- Purpose: keep driven rain and dust out along the top and bottom edges of an outdoor cabinet door.
- The door is a steel pan 504 mm wide, with side edges folded in from 2 mm sheet. The seal is fixed to its inner face.
- Shut, a flat steel stop stands 18 mm from that face.
- The usable strip runs from 2 to 20 mm inside the door's top or bottom edge.
- The side seals are 12 mm wide, centred 10 mm from the door's side edges, and butt against this one.
- The latch draws the door in, but a light hand push must bring it within the latch's reach.
- Sun, frost to −25 °C, and years of standing squeezed.
- 600 a year.

A solid strip squeezed by several millimetres would fight the latch. This is a hollow D in EPDM foam, with a wall of 1.5 mm, so it folds rather than compresses.

It stands 24 mm free and is squeezed to 18 mm, a quarter of its height. That leaves reserve for a door that hangs a little out of true. The flat foot is 12 mm wide for glue. Centred 10 mm from the edge, it keeps 2 mm from the fold and 4 mm from the end of the stop.

The profile is extruded and cut square to 496 mm. This leaves 2 mm at each side fold and covers the ends of both side seals. The corners are not tight as drawn: the crown is rounded at 5.5 mm, so a side seal's square end touches this one only up to 18.5 mm of the free height, and the notch above it runs from outside to inside. The squeeze can't be trusted to close it. When the seals are glued in, each notch must be filled up to the crown, 5.5 mm deep and across the side seal's 12 mm, with a flexible sealant that bonds to EPDM, and left to cure before the door is shut.

The closing push has still to be tried on a door.

CAD program (OpenSCAD, mm):

```openscad
// LV door seal.

$fn = 96;

CAB_W = 1320;
JAMB_W = 40;
OPENING_W = CAB_W - 2 * JAMB_W;
DOOR_GAP = 4;
SPLIT_Y = -110;  // where the cabinet's two doors meet, from its middle
DOOR_W = OPENING_W / 2 + SPLIT_Y - 1.5 * DOOR_GAP;  // LV side
SEAL_W = 12;
SEAL_H = 24;
SEAL_WALL = 1.5;
SEAL_IN = 10;

length = DOOR_W - 2 * SEAL_IN + SEAL_W;
eps = 0.01;

// A hollow D profile that stands on x = 0: its outside, or its bore at inset.
module seal_section(inset) {
    r = SEAL_W / 2 - inset;
    corner_r = r - 0.5;
    hull() {
        translate([inset, -r])
            square([1, 2 * r]);
        for (s = [-1, 1])
            translate([SEAL_H - inset - corner_r, s * (r - corner_r)])
                circle(r = corner_r);
    }
}

difference() {
    linear_extrude(height = length, center = true)
        seal_section(0);
    linear_extrude(height = length + 2 * eps, center = true)
        seal_section(SEAL_WALL);
}
```
